Each robot has two 150 W servo motors lying across its forearm, one for each of two wrist axes. Each needs a plate that fixes it and allows its belt to be tensioned along the forearm.

With the motor's axis as origin and x along the forearm: the motor is 40 mm square and has a 30 mm pilot and two M4 holes on a 46 mm circle, at 45° and 225°. Its flange is 6 mm thick and its screws are 10 mm long. The forearm's seat has M4 threads at x = ±13, y = ±29, in a pocket 50 mm long in x and 72 mm wide, with corners of 7 mm radius. The screws have 8 mm captive washers.

The motor weighs 0.7 kg. Belt pull is 31 N rated and about 95 N at peak. The belt needs 2 mm of adjustment each way. The space is dry and covered. We build 3,000 robots a year, so 6,000 plates.

One symmetrical plate serves both motors, which doubles the batch: 6,000 a year, laser-cut from S235, tapped and zinc-plated.

- It measures 45 × 70 mm. In the 50 mm long pocket this leaves 2.5 mm at each end for the 2 mm of travel. Across, it has 1 mm at each side. The slots guide it: their 0.5 mm of play over the 26 mm between screws lets it turn by 1.1° at most.
- It is 4 mm thick: one diameter of M4 thread, and 6 + 4 = 10 mm, so the motor's screws end flush.
- The 30.3 mm hole centres the pilot.
- Four slots, 4.5 mm wide, lie outside the motor's 40 mm body, so that their screws reach the seat beside it. The washers span them, and friction holds the small belt pull.

The model, in CadQuery:

```python
"""Wrist motor plate."""

import cadquery as cq

# motor frame
pilot = 30
pcd = 46
m = 4
n = 2
plate = 4

clear = 4.5
FORE_PLATE_SCREWS = [(x, y) for x in (-13, 13) for y in (-29, 29)]

result = (
    cq.Workplane("XY")
    .rect(45, 70)
    .extrude(plate)
    .edges("|Z")
    .fillet(7)
)

result = result.cut(cq.Workplane("XY").circle(pilot / 2 + 0.15).extrude(plate))

# Slots along the angle, in which a motor plate slides to tighten its belt.
slots = (
    cq.Workplane("XY")
    .pushPoints(FORE_PLATE_SCREWS)
    .slot2D(4 + clear, clear)
    .extrude(plate)
)
result = result.cut(slots)

# motor threads
motor_screws = (
    cq.Workplane("XY")
    .polarArray(pcd / 2, 45, 360, n)
    .circle(m / 2)
    .extrude(plate)
)
result = result.cut(motor_screws)
```
